Behind the hand-release handle of a treatment table's coupler, fingers need a clean recess that keeps them off cables and edges. The datum is the lower edge of the coupler plate's side face, at the plate's mid-length. The plate is 30 high and has M5 threads 18 up, at 94 and 170 to the rear. The handle runs from 86 to 188 to the rear, is 26 high about a line 6 below the datum, and its inner face stands 28 out from the plate. A cover's skin lies about 19 out, with an opening from 40 to 196 to the rear and from 49 below to 36 above; a latch block fills it up to 68. The recess is wiped with disinfectant and pushed by hand. Ten tables a year have one each.

What matters is the room behind the handle, so the floor is as thin as it can sensibly be: 3 mm, flat on the plate. That leaves 28 − 3 = 25 mm for the fingers.

The part is an open tray of 126 x 81, 19 deep, so its rim ends about level with the cover's skin. It lies from 69 to 195 to the rear and from 47 below to 34 above. That clears the latch block by 1 mm and the opening by 1 to 2. Inside, about 24 mm stays free above and below the handle, enough to curl the fingers round it.

Printing in PA12 needs no tool for ten a year. The walls are 3 mm as well, and the outer corners have a radius of 4. It is painted black. All inside corners have a radius of 3 mm, since a cloth does not wipe a square one clean; upright corners that merely followed the outer ones would have 4 − 3 = 1 mm. The rim's edges have a radius of 1 mm, since the fingers pass there and would meet a square edge. That leaves 3 − 2 = 1 mm of the rim flat.

Two 5.5 mm holes take the screws, both in the upper part, since only there is the plate behind it. The lower part hangs free, stiffened by the walls.

The part in CadQuery (millimetres):

```python
"""Grip pocket. x points to the front, y up, and z out from the plate's side face; the datum lies at x = 0, y = 120, z = 0."""

import cadquery as cq

CLEAR = {3: 3.4, 4: 4.5, 5: 5.5, 6: 6.6, 8: 9, 10: 11, 12: 13.5, 16: 17.5, 24: 26}

PRINT_WALL = 3
POCKET, POCKET_DEEP, POCKET_SCREWS = (-195, 73, -69, 154), 19, [(-170, 138), (-94, 138)]  # room for the fingers behind the handle
POCKET_INSIDE, POCKET_RIM = 3, 1  # radii: of the inside corners, for a cloth, and of the rim's edges, for the fingers

x0, y0, x1, y1 = POCKET
width, height = x1 - x0, y1 - y0
middle = ((x0 + x1) / 2, (y0 + y1) / 2)

room = (
    cq.Workplane("XY", origin=(*middle, PRINT_WALL))
    .rect(width - 2 * PRINT_WALL, height - 2 * PRINT_WALL)
    .extrude(POCKET_DEEP - PRINT_WALL)
    .edges("not >Z")  # all but the mouth
    .fillet(POCKET_INSIDE)
)
screws = cq.Workplane("XY").pushPoints(POCKET_SCREWS).circle(CLEAR[5] / 2).extrude(PRINT_WALL + 1)

pocket = (
    cq.Workplane("XY", origin=(*middle, 0))
    .rect(width, height)
    .extrude(POCKET_DEEP)
    .edges("|Z")
    .fillet(4)
    .cut(room)
    .faces(">Z")
    .edges()
    .fillet(POCKET_RIM)
    .cut(screws)
)

result = pocket
```
